Behind the rim of a small drone's tilting camera sits a dark panel that carries the camera module and hides the inside. All sizes are in mm, from the lens axis and the front plane of the housing.

- Housing: opening 17.3 x 9.6 with 0.9 corner radii; four ribs inside end 1.0 behind the front plane.
- Rim: glued on the front plane afterwards, 1.2 thick, with a 16.7 x 9.0 opening. It must hold the panel in without glue on the panel.
- Camera module: 8 x 8 body, 3.2 deep, with a 6.6 lens barrel that stands 1.9 forward of the body. It is glued to the panel from behind and must sit centred and square.
- Only handling loads act on it. 200,000 a year.

The panel is clamped, so its edge has to be a step. A back plate of 17.1 x 9.4 x 1.0 mm drops into the housing's opening and rests on the ribs, flush with the front plane. A raised centre, 16.45 x 8.75 mm and 0.8 mm high, fills the rim's opening. The rim overlaps the plate by 0.2 mm all round and traps it, and the centre stays 0.4 mm below the rim's front.

Together they are 1.8 mm thick, so the 1.9 mm barrel just comes through the 6.8 mm hole. Two ribs on the back, 8.2 mm apart, set the module square while its glue cures.

It is injection moulded in dark ABS and needs no paint. The mould parts at the step, where the rim covers the line, and the gate's scar goes on the end of a back rib.

The model, in CadQuery:

```python
"""Camera face. The dark panel round the lens; the camera module is glued between the two ribs on its back.
The lens axis is the y axis and the lens looks along -y; the housing's front plane is at y = -7.7."""

import cadquery as cq

WALL = 1.0
PLAY = 0.1
HEAD_WIDE = 19.6
HEAD_HIGH = 11.9
HEAD_R = 1.9
HEAD_FRONT = 7.7
RIM_WIDE, RIM_THICK, LENS_D, MODULE = 1.3, 1.2, 6.6, 8
FACE = cq.Plane.named("XZ", origin=(0, -HEAD_FRONT, 0))
MOUTH = (HEAD_WIDE - 2.3, HEAD_HIGH - 2.3)

panel = (
    cq.Workplane(FACE)
    .rect(MOUTH[0] - 0.2, MOUTH[1] - 0.2)
    .extrude(-WALL)
    .edges("|Y")
    .fillet(HEAD_R - WALL)
)
front = (
    cq.Workplane(FACE)
    .rect(HEAD_WIDE - 2 * RIM_WIDE - 0.55, HEAD_HIGH - 2 * RIM_WIDE - 0.55)
    .extrude(RIM_THICK - 0.4)
    .edges("|Y")
    .fillet(0.6)
)
ribs = (
    cq.Workplane(FACE)
    .workplane(offset=-WALL)
    .pushPoints([(side * (MODULE / 2 + PLAY + WALL / 2), 0) for side in (1, -1)])
    .rect(WALL, 6)
    .extrude(-1.2)
)
lens = cq.Workplane(FACE).circle(LENS_D / 2 + PLAY).extrude(2, both=True)

result = panel.union(front).union(ribs).cut(lens)
```
